- Supports three cable pipes along the inside of a pontoon. Each pipe is 33.7 mm across, and they lie 45 mm apart.
- Datum is the fore end. The pipes start there, and two of them run for 2,000 mm.
- Three upright bracket plates, 8 mm thick, carry it at 150, 950 and 1,660 mm. Each has a flat-topped tongue 134 mm wide and 32.5 mm high.
- At the same places, clamp plates 148 mm wide stand on top and hold the pipes.
- One person may step on it anywhere: 800 N.
- Constant splashing. 12 a year.

The worst step is on the free end, 340 mm past the last bracket: 800 N gives 272 N m. Flat 2.5 mm sheet would yield at once. Folding down two 35 mm legs raises the section modulus to about 1,730 mm³, and the stress is then near 157 N/mm² in S235.

The channel is laser-cut and takes two folds, which needs no tooling. It is 150 mm wide, to suit the 148 mm clamp plates. With 4 mm inside radii the flat between the bends is 137 mm, and the 134 mm tongues bear on it without riding up the corners.

The open side faces down, so water runs off. The length is 2,000 mm, as long as the straight pipes.

CAD program (CadQuery, mm):

```python
"""Rack. Drawn upside down: its top face lies on z = 0 and its legs point up. The origin is at mid-length; the fore end is at y = 1000."""

import cadquery as cq

DECK_T = 2.5
RACK_W = 150
RACK_H = 35
RACK_L = 2000
BEND_R = 4  # inside radius


def channel_block(width, height, radius):
    """A full-length block on z = 0, with its two long lower edges rounded."""
    return (
        cq.Workplane("XY")
        .box(width, RACK_L, height, centered=(True, True, False))
        .edges("|Y and <Z")
        .fillet(radius)
    )


outside = channel_block(RACK_W, RACK_H, BEND_R + DECK_T)
inside = channel_block(RACK_W - 2 * DECK_T, RACK_H - DECK_T, BEND_R).translate((0, 0, DECK_T))

result = outside.cut(inside)
```
